A toy's foot drive is shut between a case half and this lid, meeting on the plane of the motor's axis. From the crown gear's 2 mm pin: a second 2 mm pin is 8.9 mm behind and 6.9 mm up, both 14 mm long; a 2.5 mm axle is 16.3 mm behind and 1.3 mm down; their gears are 19.8, 18.7 and 17.2 mm across; the motor, 20 × 15 × 25 mm with a 6 mm nose and a 10 mm tail, starts 13 mm ahead. Its two solder tags stand 1.7 mm up from its flat top, 23 mm from its front and 2.5 mm to either side of the joint. On the lid's side the crown gear's back is 4.1 mm and its heel 4.8 mm deep, the second gear's back 1.2 mm, and a road wheel turns 8.3 mm out; screws of 2.3 mm sit 29.3 mm behind and 4.3 mm down, and 4.8 mm ahead and 13.7 mm up, and the foot has 3.05 mm sockets at the datum and 22 mm ahead. A hand on the toy's head can load the axle's bearing with about 17 N; 400,000 a year.

The lid must set gear centres to a few hundredths, seal out hair and fit beside a wheel. One ABS moulding holds all centres in one tool. Its walls are 1.1 mm and follow the gears, and its face ends 8 mm from the joint, 0.3 mm short of the wheel.

The pins are tight toward the bottom of blind sockets, which narrow from 2.00 to 1.96 mm. The axle runs straight in a bore that narrows from 2.68 to 2.62 mm, 3.2 mm long; 17 N on it is about 2 MPa, so at toy speeds greased ABS will do, with no bushes to buy. Round the gears, floor and walls meet in a 0.55 mm radius; the feet of the hubs, the pad and the post are sharp.

Crown teeth push their gear away from the pinion. Its heel therefore bears on a hub in the lid, and a 2.4 mm pad stands 0.05 mm behind the rim just at the mesh, so the gear can't tilt out. A second post backs the next gear with 0.1 mm of play. The seats for the motor's nose and tail are 0.04 mm undersize, so closing the case pinches it.

Two ears take the screws. Two 3 mm pegs outside fit the foot's sockets.

The model, in build123d:

```python
"""Gear case lid. The joint is the plane XY, and the lid lies on its -Z side. X runs backward and Y up; the crown gear's pin is at X 11.7, Y 13.3."""

import math
from itertools import accumulate, pairwise
from build123d import *

FRONT = OUTER = UP = 1
REAR = INNER = DOWN = -1


def oblong(x0, x1, y0, y1):
    return [(x0, y0), (x1, y0), (x1, y1), (x0, y1)]


def polar(centre, radius, angle):
    return centre[0] + radius * math.cos(math.radians(angle)), centre[1] + radius * math.sin(math.radians(angle))


WALL = 1.4
DRAFT = 1
PIN_DRAFT = 0.6
CORNER = WALL / 2
SHUT_LEAN = 3
PLAY = 0.1
PEG = 2.4
PILOT = 1.8
CLEAR = 2.5
BOSS = 4.6
RING_BORE = 8
RING_CORD = 1.5
MODULE = 0.5
SHIFT = 0.35
PINION = 9
SPUR = 36
LAST_PINION = 11
OUTPUT = 33
PIN_LONG = 14
HUB = 4.4
AXLE = 2.5
AXLE_HUB = 5
PIN_SOCKET = 1.92
MOTOR_PINCH = 0.04
WHEEL = 24
AXLE_AT = (28, WHEEL / 2)
MOTOR_Z = 13.3
SPUR_AT = polar(AXLE_AT, MODULE * (LAST_PINION + OUTPUT) / 2, 132)
CROWN_AT = (SPUR_AT[0] - math.sqrt((MODULE * (PINION + SPUR) / 2) ** 2 - (SPUR_AT[1] - MOTOR_Z) ** 2), MOTOR_Z)
MOTOR_Y = CROWN_AT[0] - 13
MOTOR_ROUND = 20
MOTOR_FLATS = 15
MOTOR_LONG = 25
MOTOR_NOSE = 6
MOTOR_TAIL = 10
CROWN_RADII = (8.7, 9.8)
CROWN_FACES = (-1.9, -3, -4.1)
CROWN_PAD_AT, CROWN_PAD_GAP = (CROWN_AT[0] - 9.3, MOTOR_Z), 0.05
SPUR_FACES = (-1.2, 1.3)
HUB_FACE = 4.8
CASE_HALF, CASE_WALL, CASE_EARS, CASE_PIN, THROAT_HALF, THROAT_DEEP = 8, 1.1, [(41, 9), (6.9, 27)], 3, 7.2, 5.8
CASE_PINS = [(*CROWN_AT, CASE_HALF), (MOTOR_Y - 9, MOTOR_Z, MOTOR_ROUND / 2 + PLAY + CASE_WALL)]


def slope(angle):
    return math.tan(math.radians(angle))


def bearing(a, b):
    return math.degrees(math.atan2(b[1] - a[1], b[0] - a[0]))


def beyond(shape, side, level=0):
    """What lies beyond a level, counted from the seam toward the side."""
    return max(shape.split(Plane.XY.offset(side * level), Keep.ALL), key=lambda part: max(side * (edge @ 0.5).Z for edge in part.edges()))


def height(shape, side, x, y):
    """How far a shape stands from the seam at that place."""
    return max((side * p.Z for p, _ in shape.find_intersection_points(Axis((x, y, 0), (0, 0, 1)))), default=0)


def prism(outline, side=UP, low=-4, high=46, draft=DRAFT, grow=0, level=0, on=None, rise=0, bevel=0):
    """An outline, true at level, drawn along the pull; it narrows by the draft, or widens if that is negative.
    "on" is the shape that it meets: with a bevel."""
    marked = [(q, isinstance(p, tuple)) for p in outline for q in (p if isinstance(p, list) else [p])]
    points, corners = [Vector(*q) for q, _ in marked], [k for k, (_, corner) in enumerate(marked) if corner]
    runs = [[k % len(points) for k in range(i, j + 1)] for i, j in pairwise([*corners, corners[0] + len(points)])]
    turn = math.copysign(1, sum(p.cross(q).Z for p, q in pairwise(points + points[:1])))
    normals = [Vector((q - p).Y, -(q - p).X).normalized() * turn for p, q in pairwise(points + points[:1])]
    blunt = [1 + normals[k - 1].dot(n) for k, n in enumerate(normals)]
    mitres = [(normals[k - 1] + n) / max(blunt[k], 0.3) for k, n in enumerate(normals)]
    levels = [height(on, side, p.X, p.Y) if on else level for p in points]
    level = sum(levels) / len(levels)

    def ring(offset, heights):
        return [p + m * (grow + offset - slope(draft) * (h - level)) + Vector(0, 0, side * h) for p, m, h in zip(points, mitres, heights)]

    def wire(offset, heights):
        spots = ring(offset, heights)
        lengths = lambda run: [0, *accumulate((points[i] - points[j]).length for i, j in pairwise(run))]
        return Wire([Edge.make_spline([spots[k] for k in run], parameters=lengths(run)) if len(run) > 2 else Edge.make_line(*(spots[k] for k in run)) for run in runs])

    if not bevel and len(corners) == len(points) and min(blunt) >= 0.3:  # all its faces are flat
        under, over = ring(0, [low] * len(points)), ring(0, [high] * len(points))
        sides = [(under[k - 1], under[k], over[k], over[k - 1]) for k in corners]
        return Solid(Shell([Face(Wire.make_polygon(spots)) for spots in (under, over, *sides)]))
    flanks = [wire(bevel, [h - 1 for h in levels]), wire(-bevel, [h + rise + 1.5 for h in levels])] if bevel else []
    return Solid.make_loft([wire(bevel, [low] * len(points)), *flanks, wire(-bevel, [high] * len(points))], ruled=True)


def post(at, d, side, low, high=46, draft=0):
    """A round post or hole along the pull, d across at low; with draft it widens toward high."""
    plane = Plane((*at, side * low), z_dir=(0, 0, side * math.copysign(1, high - low)))
    long = abs(high - low)
    return Solid.make_cone(d / 2, d / 2 + long * slope(draft), long, plane) if draft else Solid.make_cylinder(d / 2, long, plane)


def turned(profile, side=0):
    """A profile of (radius, y) turned about Y: all round, or the half on one side of the seam."""
    face = Face(Wire.make_polygon(profile))
    return Solid.revolve(face, 180, Axis((0, 0, 0), (0, -side, 0))) if side else Solid.revolve(face.rotate(Axis.Y, 90), 360, Axis.Y)


def rod(d, start, end):
    return turned([(0, start), (d / 2, start), (d / 2, end), (0, end)]).rotate(Axis.Y, 37)


def spun(profile, at=(0, 0), side=UP):
    """A profile of (radius, height) turned about the pull."""
    return Pos(*at) * Solid.revolve(Face(Wire.make_polygon([(r, 0, side * h) for r, h in profile])), 360, Axis.Z)


def united(shapes):
    first, *rest = [solid for shape in shapes for solid in shape.solids()]
    return first.fuse(*rest) if rest else first


def rounded(shape, side, where=lambda middle: True, radius=CORNER):
    """A body with a radius on the edges that rise from its base toward the side; where picks them by their middles."""
    solid = shape.solid()
    base = min(side * corner.Z for corner in solid.vertices())
    return solid.fillet(radius, [edge for edge in solid.edges() if side * (edge @ 0.5).Z > base + PLAY and where(edge @ 0.5)])


def pilot_hole(at, side, mouth, end, d=PILOT):
    """A blind hole with a lead-in and draft, d across at 4 from its mouth."""
    way, radius = math.copysign(0.4, end - mouth), lambda depth: d / 2 + (4 - depth) * slope(PIN_DRAFT)
    return spun([(0, mouth - way), (d / 2 + 0.3, mouth - way), (d / 2 + 0.3, mouth), (radius(0.4), mouth + way), (radius(abs(end - mouth)), end), (0, end)], at, side)


MOTOR_AXIS = Pos(MOTOR_Y, MOTOR_Z) * Rot(0, 0, -90)


def case_skin(side, grow=0, floor=0):
    """The gear case's outside, or with grow at -CASE_WALL its inside."""
    wheels = [(AXLE_AT, MODULE * (OUTPUT / 2 + 1 - SHIFT)), (SPUR_AT, MODULE * (SPUR / 2 + 1 - SHIFT)), (CROWN_AT, CROWN_RADII[1] + 0.1)]
    wall, r, flat = CASE_WALL + grow, MOTOR_ROUND / 2 + PLAY, MOTOR_FLATS / 2 + PLAY
    drums = [post(at, 2 * (radius + 0.35 + wall), side, CASE_HALF + grow, -floor, draft=PIN_DRAFT) for at, radius in wheels]
    can = beyond(MOTOR_AXIS * rod(2 * (r + wall), -MOTOR_LONG - 3, 3), side, -floor)
    flats = prism(oblong(MOTOR_Y - MOTOR_LONG - PLAY, MOTOR_Y + PLAY, MOTOR_Z - flat, MOTOR_Z + flat), side, grow=wall, draft=PIN_DRAFT, level=7)
    throat = prism(oblong(MOTOR_Y + PLAY + CASE_WALL - wall * 0.9, CROWN_AT[0], MOTOR_Z - THROAT_HALF, MOTOR_Z + THROAT_HALF), side, -floor, THROAT_DEEP + wall, grow=wall, draft=PIN_DRAFT, level=4)
    return [*drums, can & flats, throat]


def case_room(side):
    """Floor and walls meet in a radius of half the wall."""
    *drums, can, throat = case_skin(side, -CASE_WALL, 1)
    radius, upright = CASE_WALL / 2, lambda middle: abs(middle.X - MOTOR_Y + MOTOR_LONG / 2) > MOTOR_LONG / 2
    return united([*(rounded(drum, side, lambda middle: side * middle.Z > HUB_FACE, radius) for drum in drums), rounded(can, side, upright, radius), rounded(throat, side, radius=radius)])


def case_notches(side):
    """The case's halves pinch the motor's nose and tail, so that its pinion cannot give way."""
    nose = MOTOR_AXIS * rod(MOTOR_NOSE - MOTOR_PINCH, -1, 3)
    tail = MOTOR_AXIS * rod(MOTOR_TAIL - MOTOR_PINCH, -MOTOR_LONG - 3, 1 - MOTOR_LONG)
    tags = Pos(MOTOR_Y - MOTOR_LONG, MOTOR_Z + MOTOR_FLATS / 2) * prism(oblong(-2, 4.5, -1, 3), side, -1, 4, draft=SHUT_LEAN, level=4)
    return [nose, tail, tags]


def make_friction_ring():
    with BuildPart() as ring:
        Torus((RING_BORE + RING_CORD) / 2, RING_CORD / 2)
    return ring.part


ring = make_friction_ring()
side = DOWN

hubs = [post(at, d, side, HUB_FACE) for at, d in ((AXLE_AT, AXLE_HUB), (SPUR_AT, HUB), (CROWN_AT, HUB))]
if side == DOWN:  # a pad that backs the crown gear's rim at the mesh, and the compound gear's thrust post
    hubs.append(post(CROWN_PAD_AT, PEG, side, CROWN_PAD_GAP - CROWN_FACES[2], CASE_HALF - 0.5, draft=PIN_DRAFT))
    hubs.append(post(polar(SPUR_AT, HUB / 2 + 0.3, bearing(CROWN_AT, SPUR_AT)), PEG, side, PLAY - SPUR_FACES[0], draft=PIN_DRAFT))
*drums, can, throat = case_skin(side)
with BuildPart() as case:
    add([*(rounded(drum, side, lambda middle: side * middle.Z > HUB_FACE, CASE_WALL) for drum in drums), can, throat])
    for ear, wheel in zip(CASE_EARS, (AXLE_AT, SPUR_AT)):
        tie = Pos(*ear) * Rot(0, 0, bearing(ear, wheel))
        add([post(ear, BOSS + 0.4, side, CASE_HALF - 0.5 if side == UP else WALL, 0, draft=PIN_DRAFT), tie * prism(oblong(0, 6, -0.9, 0.9), side, 0, CASE_HALF - 1 if side == UP else WALL - 0.1, draft=PIN_DRAFT)])
    add([spun([(0, face - 0.6), (CASE_PIN / 2, face - 0.6), (CASE_PIN / 2, face + 1.9), (CASE_PIN / 2 - 0.3, face + 2.2), (0, face + 2.2)], (y, z), side) for y, z, face in CASE_PINS])
    add(case_room(side).cut(*hubs), mode=Mode.SUBTRACT)
    add(case_notches(side), mode=Mode.SUBTRACT)
    add([pilot_hole(AXLE_AT, side, HUB_FACE, CASE_HALF + 1, AXLE + PLAY), *(pilot_hole(at, side, HUB_FACE, PIN_LONG / 2 + PLAY, PIN_SOCKET) for at in (SPUR_AT, CROWN_AT))], mode=Mode.SUBTRACT)
    add([pilot_hole(ear, side, 0, CASE_HALF) if side == UP else post(ear, CLEAR, side, -1, 3) for ear in CASE_EARS], mode=Mode.SUBTRACT)

result = case.part
```
